Wanted: a wheel for the third mesh of a micro servo, fixed for good on a hardened pinion. That pinion has 9 teeth of module 0.3 with a shift of +0.54. Above a shoulder, taken as z = 0, its teeth are turned down to 2.9 mm for a length of 0.9, with a radius of 0.1 at the foot.

The driving pinion has 11 teeth of module 0.2, shift +0.54, at 4.6 mm centres and over z 0 to 1.3; the ratio is 34 to 11. The wheel passes on 0.09 N m at stall, in both directions. A fixed boss of 2.8 mm comes down on the axis to z 1.05, with a shim under it that rides on the pinion's end. A 5.5 mm shaft stands 6.45 away. Hobs finer than module 0.3 aren't available. Quantity: 4,000 a year.

Torque reverses all the time, so the wheel doesn't rely on friction. Its hole is broached to the shape of the pinion's turned-down teeth, tight by 0.01, and drives on their flanks.

The 34 teeth are unshifted and 7.17 across, which clears the neighbouring shaft by 0.12. They use the full width of 1.3 and carry 0.09 N m / 3.4 mm = 26 N. Module 0.2 is too fine for the hobs, so the wheel is metal injection moulded in 16MnCr5. It is moulded solid through a gate on the axis; the hole then removes the mark. Case-hardening and plating follow.

A countersink of 3.1 at the bottom clears the radius at the stub's foot, so the wheel seats on the shoulder. On top, a dish 3.2 wide and 0.4 deep lets the fixed boss in with 0.2 all round.

The model, in CadQuery:

```python
"""Third gear."""

import math
import cadquery as cq

PRESSURE_ANGLE = 20
ADDENDUM, DEDENDUM, ROOT_FILLET = 0.92, 1.25, 0.38  # in modules
MOULDED_BACKLASH = 0.03
THIRD_WHEEL = (0.2, 34, 0, MOULDED_BACKLASH)
LAST_PINION = (0.3, 9, 0.54)
THIRD_W = 1.3
STUB_D, STUB_MINOR, STUB_L, STUB_PRESS, DISH_D = 2.9, 2.4, 0.9, 0.01, 3.2  # the third wheel is pressed on its pinion's turned-down teeth
STUB_SINK = 3.1


def polar(radius, degrees):
    return radius * math.cos(math.radians(degrees)), radius * math.sin(math.radians(degrees))


def tip_radius(module, count, shift):
    return module * (count / 2 + ADDENDUM + shift)


def teeth(module, count, shift, backlash=0, turn=0):
    """Outline of an involute spur gear with a tooth on +x, turned by so many pitches."""
    angle = math.radians(PRESSURE_ANGLE)
    pitch_r = module * count / 2
    base_r, tip_r, root_r = pitch_r * math.cos(angle), tip_radius(module, count, shift), pitch_r - module * (DEDENDUM - shift)
    form_r = max(base_r, root_r + ROOT_FILLET * module)
    thickness = module * (math.pi / 2 + 2 * shift * math.tan(angle)) - backlash

    def half(radius):
        here = math.acos(min(1, base_r / radius))
        return math.degrees(thickness / (2 * pitch_r) + math.tan(angle) - angle - math.tan(here) + here)

    flank = [form_r + (tip_r - form_r) * (k / 4) ** 1.5 for k in range(5)]
    step, foot = 360 / count, half(root_r)
    toe = foot + math.degrees(ROOT_FILLET * module / root_r)
    outline = cq.Workplane("XY").moveTo(*polar(root_r, turn * step - toe))
    for k in range(count):
        at = (k + turn) * step
        rising = [polar(r, at - half(r)) for r in flank]
        falling = [polar(r, at + half(r)) for r in reversed(flank)]
        outline = (
            outline
            .bezier([polar(root_r, at - foot), rising[0]], includeCurrent=True)
            .spline(rising[1:], includeCurrent=True)
            .threePointArc(polar(tip_r, at), falling[0])
            .spline(falling[1:], includeCurrent=True)
            .bezier([polar(root_r, at + foot), polar(root_r, at + toe)], includeCurrent=True)
            .threePointArc(polar(root_r, at + step / 2), polar(root_r, at + step - toe))
        )
    return outline.close()


def stub_hole():
    """The third wheel's splined hole, tight on the flanks and tips of the pinion's stub."""
    return (
        teeth(*LAST_PINION, backlash=STUB_PRESS)
        .extrude(STUB_L)
        .intersect(cq.Workplane("XY").circle((STUB_D - STUB_PRESS) / 2).extrude(STUB_L))
        .union(cq.Workplane("XY").circle(STUB_MINOR / 2).extrude(STUB_L))
    )


bored = True

gear = teeth(*THIRD_WHEEL, turn=0.5).extrude(THIRD_W)
# dish for the cover's boss
gear = gear.cut(cq.Workplane("XY", origin=(0, 0, STUB_L)).circle(DISH_D / 2).extrude(THIRD_W))
if bored:
    gear = gear.cut(stub_hole())
    gear = gear.cut(cq.Workplane(obj=cq.Solid.makeCone(STUB_SINK / 2, STUB_SINK / 2 - STUB_L, STUB_L)))

result = gear
```
